- Insulates three live lugs on a 600 V breaker; they reach 90 °C.
- Datums: case edge, and the line of the lugs' clamping screws. Poles are 70 mm apart.
- Lugs: 60.4 mm wide at the edge, reaching 14.7 mm either way from the line. Screws stand up to 39 mm forward.
- An 8 mm hexagon key must reach screws at 0 and ±19.8 mm in each pole; a 12 mm rod mustn't pass.
- Two captive M3 x 40 screws (5.6 mm head, 2.2 mm waist, 8 mm of thread) midway between poles, 18 mm inward of the line, into case holes with 7 mm recesses 5.5 mm deep.
- Phase barriers: 3 mm thick, 25 mm forward, running out with the cables from 25 mm inward of the line, notched 9 mm at each fixing.
- Room: 210 mm wide, 60 mm along the cables, 65 mm forward. UL 94 V-0.
- 10,000 a year.

Heat, flame rating and volume point to injection-moulded PBT with 30% glass, V-0 grade. Every recess opens to the front or the back, with 0.5° draft or more, so two tool halves make it; only the two screw lips are tapped afterwards.

Depth follows from the screws: 39 mm, then 6.1 mm of air, then 11.2 mm of collar round each key slot, 56.3 mm in all. The slots taper from 12.6 to 11.6 mm, which passes the key and stops the rod.

Bays 61.2 mm wide at the front leave partitions 8.8 mm thick there, and draft thins them to 7.9 mm at the back. Grooves in their backs, 3.6 mm wide and 25.8 mm deep, core them out and take the barriers. They stop for 8.4 mm round each fixing, so the seam is unguarded there and needs sealing.

A cover screw's thread is turned through a 2 mm lip and can't fall back out. Spigots 6.6 mm across and 5 mm long sleeve the screws into the case.

The part in CadQuery (millimetres):

```python
"""Cover: x across the poles from the middle one, y back from its face, z inward from its skirts.

The case edge is at y = 56.3, the line of the clamping screws at z = 23.
"""

from math import radians, tan
import cadquery as cq

POLE_PITCH = 70
CORNER_R = 1
COVER_W, COVER_H, COVER_D = 207.6, 51.8, 56.3
DRAFT, SIDE_DRAFT = 0.5, 1
WALL, TOP_WALL, FLOOR_Z, LEDGE_Z = 3, 4.2, 4.7, 7.7
BAY_W = 61.2
VALLEY_W, VALLEY_FOOT, VALLEY_FLAT = 35, 34, 13  # the face dips at each partition
VALLEY_STEP, VALLEY_DEEP, VALLEY_R = 4.8, 7.8, 1.5
SLOT_L, SLOT_W, SLOT_Z, COLLAR_D = 55.8, 12.6, 23, 11.2
SLOT_DRAFT = 2.5  # narrows to 11.6: the key passes, a 12 mm finger doesn't
COLLAR_WALL, COLLAR_TIE = 2.2, 9
ARCH_Y, ARCH_END_Y, ARCH_FLAT, ARCH_R = 22.4, 30.8, 33, 16
VENT_W, VENT_DEEP, VENT_FROM, VENT_TO = 55, 1.9, 9, 18
RIB_X, RIB_W = 9.7, 2.3
WINDOW_W = 54  # each bay is open below, between two ledges
PANEL_D, PANEL_DEEP, PANEL_Z0, PANEL_Z1 = 47.5, 1.1, 7, 49.2
SKIRT, FOOT_W = 1.4, 9.6
WELL_D, WELL_ZS, CHANNEL_W, POCKET_W = 6.8, (10.9, 41), 3.9, 5.3
BRIDGE_T, BRIDGE_Y = 1.6, 11.5
WELL_FLOOR, BOSS_D = 27.5, 10.6  # the lower wells are blind, so that no steel lies between the lugs
CLEAR_D, LIP_T = 3.4, 2  # a cover screw's thread is turned through a tapped lip and stays behind it
SPIGOT_D, SPIGOT_L = 6.6, 5  # sleeves the screw into the breaker's case: over 9 of creepage to a lug
CORE_W, CORE_ZS = 3.6, [(0, 36.8), (45.2, 48.8)]  # grooves behind the partitions, for the phase barriers
FOOT_CORE_W, FOOT_CORE_H = 5.6, 5.6
COVER_SCREW_D = 3
BAYS = (-POLE_PITCH, 0, POLE_PITCH)
PARTITIONS = (-POLE_PITCH / 2, POLE_PITCH / 2)


def both_sides(half):
    """The right half of an outline, continued by its mirror image."""
    return half + [(-x, y) for x, y in reversed(half)]


def across(y):
    """The workplane at y that looks along +y; its own y is the piece's z."""
    return cq.Workplane(cq.Plane((0, y, 0), (-1, 0, 0), (0, 1, 0)))


def copies(shape, places):
    """The shape, once at each (x, z)."""
    return cq.Workplane().newObject([shape.translate(cq.Vector(x, 0, z)) for x, z in places])


def drafted(outline, places, y, length, draft):
    """Drafted prisms along +y, one at each (x, z); outline(inset) is their section."""
    far = outline(length * tan(radians(draft))).moved(cq.Location((0, 0, length)))
    return copies(across(y).placeSketch(outline(0), far).loft().val(), places)


def band(xs, width, z0, z1, y, length, draft=DRAFT):
    """Blocks of one width from z0 to z1, one at each x."""
    return drafted(lambda inset: cq.Sketch().rect(width - 2 * inset, z1 - z0 - 2 * inset),
                   [(x, (z0 + z1) / 2) for x in xs], y, length, draft)


def rounds(d, places, y, length, draft=DRAFT):
    """Round pins, one at each (x, z)."""
    return drafted(lambda inset: cq.Sketch().circle(d / 2 - inset), places, y, length, draft)


def key_slots(width, draft):
    """The three slots in the cover's face."""
    return drafted(lambda inset: cq.Sketch().slot(SLOT_L - SLOT_W, width - 2 * inset),
                   [(x, SLOT_Z) for x in BAYS], 0, COLLAR_D, draft)


def valleys(z0, z1, grow=0):
    """The two dips in the cover's face, from z0 to z1."""
    points = both_sides([(VALLEY_W / 2, -1), (VALLEY_FOOT / 2, VALLEY_STEP), (VALLEY_FLAT / 2, VALLEY_DEEP)])
    plan = cq.Wire.makePolygon([cq.Vector(x, y, 0) for x, y in points], close=True)
    plan = plan.fillet2D(VALLEY_R, [v for v in plan.Vertices() if abs(v.Center().y - VALLEY_STEP) < 0.01])
    if grow:
        plan = plan.offset2D(grow, "arc")[0]
    dip = cq.Solid.extrudeLinear(plan, [], cq.Vector(0, 0, z1 - z0))
    return copies(dip, [(x, z0) for x in PARTITIONS])


lip_d = COVER_SCREW_D

roof, back = COVER_H - TOP_WALL, COVER_D + 1
wells = [(x, z) for x in PARTITIONS for z in WELL_ZS]

# the top wall of a bay, with its scalloped edge
edge = both_sides([(ARCH_FLAT / 2, ARCH_Y), (BAY_W - ARCH_FLAT / 2, 2 * ARCH_END_Y - ARCH_Y), (BAY_W, back)])
scallop = cq.Sketch().polygon(edge + edge[:1]).vertices("<Y").fillet(ARCH_R).reset()
arch = band([0], POLE_PITCH, roof, COVER_H + 2 * WALL, 0, COVER_D).cut(
    cq.Workplane("XY").placeSketch(scallop).extrude(2 * COVER_H)
)

# the room of one lug
bay = (
    band([0], BAY_W, LEDGE_Z, COVER_H + WALL, WALL, COVER_D, -DRAFT)
    .edges()
    .fillet(CORNER_R)
    .cut(arch)
    .union(band([0], WINDOW_W, 0, LEDGE_Z + 1, COLLAR_D, COVER_D, -DRAFT))
)

# three ramps, with two ribs between them
outer = VENT_W / 2 - RIB_X - RIB_W / 2
vent_size = (COVER_H - VENT_DEEP, COVER_H + 1, VENT_FROM, ARCH_END_Y, -DRAFT)
below_ramp = (
    cq.Workplane("YZ")
    .polyline([
        (2 * VENT_FROM - VENT_TO, COVER_H + VENT_DEEP),
        (2 * VENT_TO - VENT_FROM, COVER_H - 2 * VENT_DEEP),
        (2 * VENT_FROM - VENT_TO, COVER_H - 2 * VENT_DEEP),
    ])
    .close()
    .extrude(VENT_W, both=True)
)
vents = (
    band([0], 2 * RIB_X - RIB_W, *vent_size)
    .union(band([(outer - VENT_W) / 2, (VENT_W - outer) / 2], outer, *vent_size))
    .cut(below_ramp)
)

cover = (
    band([0], COVER_W + 2 * WALL, 0, COVER_H, 0, COVER_D)
    .cut(band([0], COVER_W - 2 * SKIRT, -WALL, FLOOR_Z, 0, COVER_D, -DRAFT))
    .union(band(PARTITIONS, FOOT_W, 0, FLOOR_Z + WALL, 0, COVER_D))
    .cut(copies(bay.val(), [(x, 0) for x in BAYS]))
    .cut(copies(vents.val(), [(x, 0) for x in BAYS]))
)

# walls behind the valleys, collars round the slots, bosses round the wells
cover = (
    cover.union(valleys(LEDGE_Z - 1, roof + 1, WALL))
    .union(key_slots(SLOT_W + 2 * COLLAR_WALL, DRAFT))
    .union(band(BAYS, BAY_W + WALL, SLOT_Z - COLLAR_TIE / 2, SLOT_Z + COLLAR_TIE / 2, 0, COLLAR_D))
    .union(rounds(BOSS_D, wells, VALLEY_DEEP, WELL_FLOOR + WALL - VALLEY_DEEP))
)

# the cover's outside, seen from above
cover_plan = (
    cq.Workplane("XY")
    .polyline(both_sides([(COVER_W / 2, 0), (COVER_W / 2 + COVER_D * tan(radians(SIDE_DRAFT)), COVER_D)]))
    .close()
    .extrude(2 * COVER_H, both=True)
)
cover = cover.intersect(cover_plan).cut(valleys(-WALL, COVER_H + WALL))

# key slots over the binding screws
cover = cover.cut(key_slots(SLOT_W, SLOT_DRAFT))

# sunk panels in the end walls
ends = [s * (COVER_W / 2 - PANEL_DEEP + WALL) for s in (-1, 1)]
cover = cover.cut(band(ends, 2 * WALL, PANEL_Z0, PANEL_Z1, 0, PANEL_D))

# screw wells, the pocket over them and the channel between them
well_depth = WELL_FLOOR - VALLEY_DEEP
gap = WELL_D / 2 + BRIDGE_T
pockets = drafted(
    lambda inset: cq.Sketch()
    .rect(POCKET_W - 2 * inset, PANEL_Z1 - WELL_ZS[1] - 2 * inset)
    .vertices()
    .fillet(CORNER_R - inset)
    .reset(),
    [(x, (WELL_ZS[1] + PANEL_Z1) / 2) for x in PARTITIONS], VALLEY_DEEP, well_depth, DRAFT,
)
cover = (
    cover.cut(pockets)
    .cut(rounds(WELL_D, wells, VALLEY_DEEP, well_depth))
    .cut(band(PARTITIONS, CHANNEL_W, WELL_ZS[0] + gap, WELL_ZS[1] - gap, VALLEY_DEEP, well_depth))
    .cut(band(PARTITIONS, CHANNEL_W, *WELL_ZS, VALLEY_DEEP, BRIDGE_Y - VALLEY_DEEP))
)

# from behind: spigots, screw holes with their lips, and grooves that hollow the partitions
screws = [(x, WELL_ZS[1]) for x in PARTITIONS]
cover = (
    cover.union(rounds(SPIGOT_D, screws, COVER_D, SPIGOT_L))
    .cut(rounds(lip_d, screws, WELL_FLOOR, LIP_T, -DRAFT))
    .cut(rounds(CLEAR_D, screws, WELL_FLOOR + LIP_T, COVER_D, -DRAFT))
)
for zs in CORE_ZS:
    cover = cover.cut(band(PARTITIONS, CORE_W, *zs, WELL_FLOOR + WALL, COVER_D, -DRAFT))
cover = cover.cut(band(PARTITIONS, FOOT_CORE_W, 0, FOOT_CORE_H, VALLEY_DEEP + WALL, COVER_D, -DRAFT))

result = cover
```
